- Holds one edge of a solar wafer against the inner face of an outermost electrode plate in a plasma coating boat, and passes current into it. The plate's outer face carries no wafer.
- Plate: graphite, 2.5 mm thick, growing 7.6e-6/K, with a through hole of 8.500 to 8.509 mm.
- Measured from the hole's axis, the wafer's straight edge lies at 3.4 mm. The wafer is 0.18 to 0.2 mm thick and weighs 11.3 g; jerks double that to 0.22 N.
- A gripper may bring the wafer in up to 0.7 mm off the plate. It must end flat on the plate.
- Cover at most 1 mm of its edge.
- Assembly sets depth within 0.1 mm.
- An equally tall holding point of opposite polarity faces this one across an 11 mm gap. Keep 7 mm between them.
- 480 °C, 2 mbar, silane, ammonia, plasma; hydrofluoric acid cleaning. No metal or glue.
- Replaceable when worn, without scrapping the plate.
- 14,400 a year.

The pin must conduct, bear the acid and stay tight at 480 °C, so it is graphite of the plate's own growth. A 4.5e-6/K grade would lose 3.1e-6 × 460 × 8.5 = 0.012 mm of grip, more than the lightest fit has.

It is round about one axis, so it is turned from rod. The 8.52 mm base presses into the hole 0.007 to 0.025 mm tight and can be pushed out when worn. Ordinary turning scatters more than that, so every pin is gauged.

A 45 degree slope runs from 0.05 to 1.0 mm off the plate. Even on a pin set 0.1 mm deep, it catches a 0.2 mm wafer standing 0.7 mm off and pushes it home. The 8.4 mm cap laps the edge by 0.8 mm.

The base's shoulder lies 0.1 mm below the plate's face, so a pin set 0.1 mm proud does not lift the wafer. The cap stands 1.35 mm off the plate, leaving 11 − 2 × 1.35 = 8.3 mm to the facing one. The back is plain.

The model, in OpenSCAD:

```openscad
// Outer pin.

$fn = 96;

PLATE_T = 2.5;
PIN_HOLE = 8.5;
PIN_D = PIN_HOLE + 0.02;  // light press, every pin gauged
PIN_SUNK = 0.1;
OUTER_PIN_SUNK = 0.4;
LEAD_L = 0.2;
LEAD_H = 0.1;
GROOVE = 1;
NECK_W = 0.15;
CAP_PLAY = 0.1;
CAP_T = 1.3;
CAP_SLOPE = 45;
CAP_EDGE = 0.25;

base = PIN_D / 2;

// Radius and height from the plate's middle: base, neck, sloping cap.
function pin_head() =
    let (
        neck = PIN_HOLE / 2 - GROOVE,
        cap = (PIN_HOLE - CAP_PLAY) / 2,
        shoulder = PLATE_T / 2 - PIN_SUNK,
        root = shoulder + NECK_W,
        crest = root + (cap - neck) * tan(CAP_SLOPE),
        top = root + CAP_T
    )
    [[base, shoulder - LEAD_L], [base - LEAD_H, shoulder], [neck, shoulder], [neck, root],
     [cap, crest], [cap, top - CAP_EDGE], [cap - CAP_EDGE, top], [0, top]];

// A plain end in the outer plates, which carry wafers on their inner faces only.
function pin_tail() =
    let (back = OUTER_PIN_SUNK - PLATE_T / 2)
    [[0, back], [base - LEAD_H, back], [base, back + LEAD_L]];

rotate_extrude()
    polygon(concat(pin_tail(), pin_head()));
```
